- Rolls along the side of a cardboard case and keeps its wall straight while tape is pressed on.
- Hangs under a flat steel plate on a shoulder screw: shoulder 8 mm in diameter and 16 mm long, head 13 mm in diameter and 5.5 mm high, at the lower end.
- Datum: the plate's underside and the screw's axis. The case's wall runs 21 mm from the axis.
- Screw heads on a belt cover lie 23 mm below the plate.
- The next roller's axis is 88 mm away.
- Case speed 0.4 m/s, side force up to 50 N. It must run without oil and leave no marks on the card.
- 320 a year.

Acetal runs dry on a steel screw and doesn't mark card, so the roller needs no bearing. At 0.4 m/s it turns at about 180 rpm, and 50 N on a bore of 8.1 × 13.6 mm between its chamfers is only 0.45 MPa.

The case's distance gives a diameter of 42 mm. Height is the tight dimension: a screw head under a plain roller would waste 5.5 of the 23 mm. I sink the head in a 14 mm counterbore, 5.7 mm deep, and let the rim run down round it. The roller is then 21.3 mm high, nearly all the room, and no metal stands out below.

The part that turns on the shoulder is 15.6 mm long, so 0.4 mm of end play remains on the 16 mm shoulder. Edges are chamfered 1 mm. I turn it from bar, as a mould wouldn't pay at 320 a year.

The model, in build123d:

```python
"""Pressure roller, drawn upside down: z = 0 is the plate's underside, and z points down from it."""

from build123d import *

END_PLAY = 0.2
ROLLER = (42, 21.5)


def outline(points):
    return Face(Wire.make_polygon(points))


def stepped(start, outside, inside=(), edge=0.5):
    """Half section of a turned piece. Steps are (diameter, z at which it ends), from z = start; every outer corner has a lead-in chamfer."""
    def chain(steps):
        return [Vector(d / 2, z) for (d, end), begin in zip(steps, [start, *(z for _, z in steps)]) for z in (begin, end)]
    corners, points = chain(outside) + chain(inside or [(0, outside[-1][1])])[::-1], []
    for before, here, after in zip(corners[-1:] + corners, corners, corners[1:] + corners[:1]):
        size = min(edge, 0.4 * (here - before).length, 0.4 * (after - here).length)
        if here.X > 0 and size > 0.1 and (here - before).cross(after - here).Z > 0:
            points += [here + (before - here).normalized() * size, here + (after - here).normalized() * size]
        else:
            points.append(here)
    return Plane.XZ * outline(points)


with BuildPart() as roller:
    revolve(stepped(END_PLAY, [ROLLER], [(8.1, 15.8), (14, ROLLER[1])], 1))

result = roller.part
```
